On an articulated tractor, hoses arch over the steering joint and land on the driver's floor. This support holds their ends there.

- The floor is 3 mm steel sheet. Its rear edge is the datum, and the seat base begins 70 mm ahead of it.
- Seven hoses of 12 to 18 mm lie side by side, from 53 mm left to 71 mm right of the machine's middle. Their undersides are 140 mm above the floor. A second layer of thin lines lies on top.
- All are strapped down and must not chafe.
- As the machine bends, the hoses pull with up to 200 N fore and aft and 100 N sideways.
- Rain and mud.
- Needed: 25 a year.

The hoses need a smooth saddle 140 mm above the floor, in only 70 mm of length. A strip of 3 mm S235, laser-cut and folded twice, gives a saddle and two legs in one piece. Its feet are welded to the floor.

It is 150 mm wide, which takes the 124 mm spread of hoses, and 30 mm long, enough for straps. The bends have a 3 mm inside radius, so the shoulders beside the outer hoses are round. But the hoses run fore and aft, across the strip's front and rear edges, and left square, as the laser cuts them, these would chafe the hoses. So both upper edges are rounded to a 2 mm radius from foot to foot, on the flat strip before it is folded. Between them the saddle keeps 26 mm of flat.

Fore and aft, the legs stand edge-on to the pull: 200 N × 140 mm / 850 mm³ = 33 MPa, with the rounding taken off. Sideways they bend across their 3 mm, and 100 N gives about 93 MPa at the feet. S235 carries both.

The part in CadQuery (millimetres):

```python
"""Hose bridge."""

import cadquery as cq

FRAME_Z = 400
FRAME_H = 150
TOP_Z = FRAME_Z + FRAME_H
FLOOR_T = 3
FLOOR_Z = TOP_Z + FLOOR_T
HOSE_BRIDGE_X = 75
HOSE_BRIDGE_Z = 693
HOSE_BRIDGE_L = 30
HOSE_BRIDGE_EDGE_R = 2  # where the hoses cross the strip's edges


def channel(half_width, drop, thickness, length):
    """A sheet with both sides folded down: its top face lies at z = 0, and it runs along y."""

    def block(width, height, radius):
        return (
            cq.Workplane("XY", origin=(0, 0, -drop))
            .box(width, length, height, centered=(True, True, False))
            .edges("|Y and >Z")
            .fillet(radius)
        )

    outside = block(2 * half_width, drop, 2 * thickness)
    inside = block(2 * (half_width - thickness), drop - thickness, thickness)
    return outside.cut(inside)


def make_hose_bridge():
    """The hoses from the steering joint are strapped on it.

    The origin is the middle of the saddle's top, 140 above the floor and 16 ahead of the floor's rear edge; +y is forward.
    """
    bridge = channel(HOSE_BRIDGE_X, HOSE_BRIDGE_Z - FLOOR_Z, FLOOR_T, HOSE_BRIDGE_L)
    # The saddle's two upper edges; the rounding follows them round the bends and down to the feet
    return bridge.faces(">Z").edges("|X").fillet(HOSE_BRIDGE_EDGE_R)


result = make_hose_bridge()
```
